A small ball-screw actuator needs its gear case closed at the top. From the case's top face, the outer ring of an angular-contact bearing, 26 mm across, lies 2 mm down; inside it a spindle and nut turn, up to 20 mm wide and reaching to 0.5 mm below the face. The case is 30 by 40 mm, its corners rounded to 1.5 mm on the motor's side and 10 mm on the other, with M3 threads 16.5 mm either side of the screw's axis, and a motor plate rises past the top along one long side. The 8 mm screw slides through. A spring cover round it, 9 mm inside, 13 mm outside and 8 mm long when shut, must stand on this part, and the screw's end fitting comes down to 10.6 mm above the case. The bearing pair must run without play under 692 N. Four actuators a machine make 120 a year.

The lid must press on the bearing, not on the case. Its 25.98 mm spigot reaches 3.1 mm down to a ring that lies 2 mm down, so at nominal sizes a 1.1 mm gap stays under the lid and the screws' pull goes into the bearings. A 22 mm recess in the spigot keeps it off the turning spindle and nut.

The gap is so wide for the bearings' sake. Each bearing may be 0.12 mm narrower than its nominal width, so the ring can lie 0.24 mm lower, before any error in the milled case and spindle. With a gap of only 0.1 mm the lid would then land on the case, 0.14 mm too soon, and leave play. The 1.1 mm gap keeps 0.86 mm for the errors of milling, and leaves the lid's edge 3.4 mm thick.

The screws are tightened to only 0.25 N m. That pulls about 420 N in each, so some 830 N holds the bearings together against the 692 N; the usual 1.2 N m would press about 4 kN into them. If the full 692 N pushes upward as well, each of the two M3 screws takes at most 420 + 346 = 766 N, about 152 MPa.

The top stands 4.5 mm above the case. A cover standing there would have only 6.1 mm below the end fitting, and it needs 8. So its seat is a 13.5 mm counterbore, 3.5 mm deep, which gives it 9.6 mm. A 9 mm hole lets the screw through.

The outline follows the case but stops 0.3 mm short on the motor side, so that the lid never holds the motor plate off its face. Spigot, recess and seat share one axis, and 6061 is milled from both sides.

The part in CadQuery (millimetres):

```python
"""Gear lid. z runs up the screw's axis, with the case's top face at 77.5; the motor plate is on the +x side."""

import cadquery as cq

SLIP = 0.02  # play of spigots and pilots, off the shaft
CLEARANCE = {2: 2.4, 2.5: 2.9, 3: 3.4, 4: 4.5, 5: 5.5}
BEARINGS = {686: (6, 8.2, 13, 5), 6804: (20, 23.8, 32, 7), 71803: (17, 19.9, 26, 5), 71901: (12, 15.8, 24, 6)}  # bore, inner ring, outside, width
CASE_W = 30
CASE_D = 40
CASE_TOP = 77.5
LID_T = 4.5
UPPER_BEARING = 70.5
NUT_TOP = 77
SPIRAL_BORE, SPIRAL_D, SPIRAL_SEAT = 9, 13, 78.5  # the telescopic cover of the screw, 8 long when shut
LID_SCREWS = 33

LID_HOLES = [(0, -LID_SCREWS / 2), (0, LID_SCREWS / 2)]
SPINDLE_TOP = UPPER_BEARING + BEARINGS[71803][3]
LID_GAP = 1.1  # it lets the lid's spigot set the two angular-contact bearings without play, even if each is 0.12 too narrow

top = CASE_TOP + LID_T
front = CASE_W / 2 - 0.3

plate = (
    cq.Workplane("XY", origin=(-CASE_W / 2, -CASE_D / 2, CASE_TOP + LID_GAP))
    .box(front + CASE_W / 2, CASE_D, LID_T - LID_GAP, centered=False)
    .edges("|Z and <X")
    .fillet(10)
    .edges("|Z and >X")
    .fillet(1.5)
)
spigot = (
    cq.Workplane("XY", origin=(0, 0, SPINDLE_TOP))
    .circle((BEARINGS[71803][2] - SLIP) / 2)
    .extrude(top - SPINDLE_TOP)
)
lid = (
    plate.union(spigot)
    .faces("<Z")
    .workplane(origin=(0, 0, SPINDLE_TOP))
    .hole(22, NUT_TOP + 0.5 - SPINDLE_TOP)
    .faces(">Z")
    .workplane(origin=(0, 0, top))
    .cboreHole(SPIRAL_BORE, SPIRAL_D + 0.5, top - SPIRAL_SEAT)
    .faces(">Z")
    .workplane(origin=(0, 0, top))
    .pushPoints(LID_HOLES)
    .hole(CLEARANCE[3])
)

result = lid
```
